- Carries the force of a pedal's arm through the head of an oil tank to the pump plunger below.
- Datum: underside of the head; up is positive.
- Guide: 12 mm bore from 0 to +22.5, countersunk to 14 mm at the bottom, with an O-ring 11.5 × 2.5 centred at +6.
- Plunger: flat 6 mm tip at -2 when at rest, pressed up by a 63 N spring. It has its own guide, whose axis may be some tenths off this one.
- Arm: 10 mm round steel bar, its underside at +55.5 at rest. It travels 33 mm down to a stop level with the guide's top, and wanders from 2 mm on one side of the axis to 3 mm on the other.
- The spring must not push the rod out upward.
- Force: 825 N at most. Oil below, grease and dust above.
- 4,000 needed each year.

Since the two guides may not line up, the rod isn't joined to the plunger. Its flat 16 mm head simply rests on the 6 mm tip, and a few tenths of offset do no harm. The same head, 2 mm thick, stops against the tank's head and keeps the rod in.

The shank is 11.95 mm, a running fit in the bore, and 55.5 mm long, so at full travel its end is level with the guide's top. Stress is no issue: 825 N on the 11.15 mm undercut is 8 MPa. Wear is, because the arm rubs across the end and the O-ring runs on the side. So the rod is C45, hardened to 42 HRC and ground.

The undercut over the head, 0.4 mm deep and 1.5 mm long, lets the wheel finish the shank. It stays below the O-ring. A 0.5 mm chamfer at the top passes the ring when the rod is pushed in from below.

CAD program (FreeCAD, mm):

```python
"""Push rod."""

import FreeCAD as App
import Part
from FreeCAD import Vector

RUN = 0.05
EDGE = 0.5
UNDERCUT, UNDERCUT_W = 0.4, 1.5  # where a ground diameter meets a shoulder
ROD_D = 12
ROD_L = 55.5
ROD_HEAD_D = 16
ROD_HEAD_T = 2


def undercut(r, z):
    """Corners of the undercut over a shoulder in a half section, going up."""
    return (r - UNDERCUT, z), (r - UNDERCUT, z + UNDERCUT_W), (r, z + UNDERCUT_W)


r = (ROD_D - RUN) / 2
section = [
    (0, -ROD_HEAD_T),
    (ROD_HEAD_D / 2, -ROD_HEAD_T),
    (ROD_HEAD_D / 2, 0),
    *undercut(r, 0),
    (r, ROD_L - EDGE),
    (r - EDGE, ROD_L),
    (0, ROD_L),
    (0, -ROD_HEAD_T),
]
profile = Part.Face(Part.makePolygon([Vector(x, 0, z) for x, z in section]))
rod = profile.revolve(Vector(0, 0, 0), Vector(0, 0, 1), 360)

result = rod
Part.show(result)
```
